An angler turns this part to set how hard a sprung ball holds the line under a drone. Distances run along a plastic tube, from the plane of the line near its inner end.
- The tube ends at 42 mm and is 13 mm outside. Its M8 x 1.25 thread runs from 24.5 mm to the end. Further in, the bore narrows to 6.2 mm.
- A loose pointer disc of stainless steel lies in that bore on the spring. Its outer face must be moved between 23 mm, the weakest setting, and 17 mm, the strongest, and no further in.
- The spring pushes back with up to 23 N.
- It is turned with wet fingers, without tools, and must come out for greasing.
- Salt water and sand.
- Two per drone, 4,000 a year.

The disc lies deeper than the thread, so the screw needs a plain nose: 5.8 mm across and 8 mm long, with 0.2 mm of clearance all round in the narrow bore.

The head's underside is 25 mm from the nose's end. It meets the tube's end just as the disc reaches 17 mm, so the strongest setting has a firm stop without another part. At the weakest setting about 10 mm of thread is still engaged, ample for 23 N. A relief behind the thread lets the head come right up to the tube.

The head is 13 mm across, flush with the tube, and 5 mm thick, with a knurl for wet fingers. One turn moves the disc by 1.25 mm.

The part is round throughout, so it is turned from aluminium bar, which cuts quickly and is light. Black anodising protects it from salt, but not for good on the nose's end: the steel disc and sand rub it through there, and bare aluminium pits against stainless steel in salt water. So that end gets marine grease at assembly and each time the wheel is out.

The model, in build123d:

```python
"""Tension wheel. z = 0 on its nose; M8 thread and knurled head, both drawn plain."""

from build123d import *

WHEEL_D = 13
WHEEL_T = 5
WHEEL_NOSE = 8
WHEEL_THREAD = 17

head = WHEEL_NOSE + WHEEL_THREAD
with BuildPart() as wheel:
    with BuildSketch(Plane.XZ):
        Polygon((0, 0), (2.6, 0), (2.9, 0.3), (2.9, WHEEL_NOSE), (3.2, WHEEL_NOSE), (4, WHEEL_NOSE + 0.8), (4, head - 2.5), (3.1, head - 2.5), (3.1, head),
                (WHEEL_D / 2 - 0.5, head), (WHEEL_D / 2, head + 0.5), (WHEEL_D / 2, head + WHEEL_T - 0.5), (WHEEL_D / 2 - 0.5, head + WHEEL_T), (0, head + WHEEL_T), align=None)
    revolve(axis=Axis.Z)

result = wheel.part
```
